On the test cart a rugged laptop stands on a single post, and you are to design what lies between the two.

The post is 24 mm across, with a flat top, chamfered 1 mm at its rim, and an M8 thread in its centre; that is the datum. The laptop's base measures 280 x 200 mm and weighs 2.3 kg with its lid. Its centre lies 12 mm to one side of the post, along its long side. Two M5 threads, 12 mm deep, are in its base, 100 mm to each side of its centre.

Leave at least 40 mm free at both short sides, for plugs and for a hand. People lean there while reading: take 100 N at the edge. The laptop must sit flat. Used outdoors, 5 a year.

A hand's room beside the laptop gives the size: 380 x 220 mm, which leaves 50 mm at each short side and 10 mm along the others. The corners are rounded to 20 mm, since people brush past them.

The plate is 10 mm 6061-T6. Leaning at the far edge makes 100 x 202 = 20 N m. The post's small top is the hard point: the plate tips about its rim, 11 mm out, where the moment is still 100 x 191 = 19,100 N mm. Even if a strip no wider than the post took it all, that is 19,100 / (24 x 10² / 6) = 48 MPa, against a yield of 240 MPa. The M8 screw is pulled with 19,100 / 11 = 1.7 kN, which it can take.

The screw's hole is countersunk, 4.5 mm deep, so that its head stays below the laptop. Two 5.5 mm holes let screws come up into the laptop from below. The outline is laser-cut, and the holes are drilled. The laser leaves the outline's edges sharp where people lean and brush past, so they are chamfered 1 mm all round, above and below. That still leaves the laptop 9 mm of flat plate along its long sides.

CAD program (build123d, mm):

```python
"""Desk."""

from math import radians, tan
from typing import NamedTuple
from build123d import *

Z = Vector(0, 0, 1)
CLEARANCE = {3: 3.4, 4: 4.5, 5: 5.5, 6: 6.6, 8: 9, 10: 11}
SUNK_HEAD = 2.24
DRILL_POINT = 118
DESK = (380, 220, 10)
DESK_OFFSET = 12
LAPTOP_SCREWS = (-100, 100)


class Bore(NamedTuple):
    """A machined hole. kind: drill, flat, tap or ream; d is cut to size_depth, its pilot to depth; sink: countersink diameter."""

    at: Vector
    along: Vector
    kind: str
    d: float
    size_depth: float
    depth: float
    pitch: float = 0
    sink: float = 0
    through: bool = False

    @property
    def pilot(self):
        return {"drill": self.d, "flat": self.d, "tap": round(self.d - self.pitch + 0.001, 1), "ream": self.d - 0.3}[self.kind]


def drilled(at, along, d, depth, through=True):
    return Bore(Vector(at), along, "drill", d, depth, depth, through=through)


def clear(at, along, m, depth):
    return drilled(at, along, CLEARANCE[m], depth)


def sunk(at, along, m, depth):
    return clear(at, along, m, depth)._replace(sink=SUNK_HEAD * m)


def drill(holes):
    """Takes the holes out of the part that is being built."""
    for layer in range(3):
        tools = []
        for h in holes:
            place, lead = Plane(h.at, z_dir=h.along), 0.01
            if layer == 0 and h.sink:
                tools.append(Solid.make_cone(h.sink / 2 + lead, h.pilot / 2, (h.sink - h.pilot) / 2 + lead, place.offset(-lead)))
            elif layer == 1:
                tools.append(Solid.make_cylinder(h.d / 2, h.size_depth + lead + lead * h.through, place.offset(-lead)))
            elif layer == 2 and not h.through and h.kind != "flat":
                tip = h.depth + h.pilot / 2 / tan(radians(DRILL_POINT / 2))
                section = Face(Wire.make_polygon([(0, 0, 0), (h.pilot / 2, 0, 0), (h.pilot / 2, 0, h.depth), (0, 0, tip)]))
                tools.append(place * Solid.revolve(section, 360, Axis.Z))
        if tools:
            add(tools, mode=Mode.SUBTRACT)


def finished(builder, holes=(), **facts):
    """The part, carrying what its programs need: its holes, and its blank, section, steps or folds."""
    part = builder.part
    part.holes, part.facts = list(holes), facts
    return part


t = DESK[2]
holes = [sunk((0, 0, t), -Z, 8, t), *[clear((DESK_OFFSET + x, 0, t), -Z, 5, t) for x in LAPTOP_SCREWS]]
with BuildPart() as p:
    with BuildSketch() as blank:
        with Locations((DESK_OFFSET, 0)):
            RectangleRounded(*DESK[:2], 20)
    extrude(amount=t)
    # People lean on the outline's edges and brush past them
    levels = p.edges().group_by(Axis.Z)
    chamfer([*levels[0], *levels[-1]], 1)
    drill(holes)

result = finished(p, holes, blank=blank.sketch)
```
